Two upright plates stiffen the foam body of a survey aircraft beside its camera bay. Each links the wing's tubes to the equipment deck. Coordinates in mm: y aft of the wing's leading edge, z up from the belly.

- Wing tubes pass through: Ø20 at y 45, z 116, and Ø18 at y 180, z 114. Together they bring up to 98 N of lift. Each side's lift rotors, at y -300 and y 500, hang on the same tubes, 425 mm from the aircraft's middle, and either can push up alone with 40 N. The two plates stand 153 mm apart, middle to middle.
- The deck, 3 thick with its underside at z 101, ends in tabs 24 long at y 80 and y 225. It brings 16 N from the camera.
- Wing leads cross at z 116, between y 107 and 157.
- Parachute eye screws, 4 mm, at (204, 113) and (246, 108).
- The arming switch, 14 mm square, goes in through the left plate at y 229, z 75, and stands 1 mm into its thickness.
- Room: y 14 to 272; behind y 90, below z 130.
- One shape for both sides; 800 a year.

Flat, light and full of holes: that suits 3 mm plywood cut by laser. Having no bends or handed features, the same plate serves left and right.

A rotor that pushes alone loads the plates more than the lift does, through two levers. Along the body, the front one puts 40 × (180 + 300) / (180 - 45) = 142 N on the front tube, and the rear one 40 × (500 - 45) / (180 - 45) = 135 N on the rear tube. Across the body, the tube tips over the near plate, which takes (425 + 76.5) / 153 = 3.28 times as much if the ribs at the wing's root give no help. That is 466 N from the front tube, a bearing pressure of 466 / (20 × 3) = 7.8 MPa, or 442 N from the rear one, 442 / (18 × 3) = 8.2 MPa. Birch plywood bears over 20 MPa.

The tube holes are 0.2 mm over size for glue, and 4.4 mm of wood remains above each. Alone, that wood would shear, at 466 / (2 × 4.4 × 3) = 18 MPa, so the glue must fill the gap all round. It then carries 466 / (π × 20 × 3) = 2.5 MPa, and the wood beside and below the tube helps to hold it.

Slots of 24.2 × 3.15 mm take the deck's tabs, so the deck sets the plates square while the glue dries. A long slot passes the wing leads.

Below the deck the plate mainly works as a frame. Four windows of 52 × 44 mm lighten it there, with 7 mm webs between them and 7 to 11 mm left along the bottom. The rearmost also lets the arming switch through, so it must stay open there.

CAD program (FreeCAD, mm):

```python
"""Side stiffener. Carries the spar sleeves and the deck; its x and y are the aircraft's y and z"""

import math
import FreeCAD as App
import Part
from FreeCAD import Vector

PLY = 3
STIFFENER = [(20, 40), (262, 44), (262, 112), (190, 127.5), (72, 127.5), (54, 130.5), (37, 130.5), (20, 120)]
DECK_Z = 101
DECK_TABS, TAB = (80, 225), 24
SPARS = [(45, 116, 18), (180, 114, 16)]  # y, z, diameter
TUBE_WALL, SLIP = 1, 0.1
PLUG_Y, PLUG_Z = 132, 116
PLUG_LENGTH = 57.7


def outline(points, r):
    """A closed wire through the points of one plane, its corners rounded."""
    points = [Vector(*p) for p in points]
    corners = []
    for before, at, after in zip(points[-1:] + points, points, points[1:] + points[:1]):
        a, b = (before - at).normalize(), (after - at).normalize()
        half = a.getAngle(b) / 2
        run = r / math.tan(half)
        corners.append((at + a * run, at + (a + b).normalize() * (r / math.sin(half) - r), at + b * run))
    edges = []
    for (start, middle, end), following in zip(corners, corners[1:] + corners[:1]):
        edges.append(Part.Arc(start, middle, end).toShape())
        edges.append(Part.LineSegment(end, following[0]).toShape())
    return Part.Wire(edges)


def slot(x, y, length, width):
    """A closed wire around a slot along x, centred on x, y."""
    r = width / 2
    c = length / 2 - r
    return Part.Wire([
        Part.LineSegment(Vector(x - c, y - r), Vector(x + c, y - r)).toShape(),
        Part.Arc(Vector(x + c, y - r), Vector(x + c + r, y), Vector(x + c, y + r)).toShape(),
        Part.LineSegment(Vector(x + c, y + r), Vector(x - c, y + r)).toShape(),
        Part.Arc(Vector(x - c, y + r), Vector(x - c - r, y), Vector(x - c, y - r)).toShape(),
    ])


def plate(wire):
    return Part.Face(wire).extrude(Vector(0, 0, PLY))


cuts = []
for y, z, d in SPARS:
    cuts.append(Part.makeCylinder(d / 2 + TUBE_WALL + SLIP, PLY, Vector(y, z, 0)))
cuts.append(plate(slot(PLUG_Y, PLUG_Z - 0.5, PLUG_LENGTH, 11)))
for y in DECK_TABS:
    width, height = TAB + 0.2, PLY + 0.15
    cuts.append(Part.makeBox(width, height, PLY, Vector(y - width / 2, DECK_Z + PLY / 2 - height / 2, 0)))
for i in range(4):
    y, z = 141 + (i - 1.5) * 59, 73
    cuts.append(plate(outline([(y - 26, z - 22), (y + 26, z - 22), (y + 26, z + 22), (y - 26, z + 22)], 7)))
for y, z in [(204, 113), (246, 108)]:  # for the parachute's eye screws
    cuts.append(Part.makeCylinder(2, PLY, Vector(y, z, 0)))

result = plate(outline(STIFFENER, 4)).cut(cuts)
Part.show(result)
```
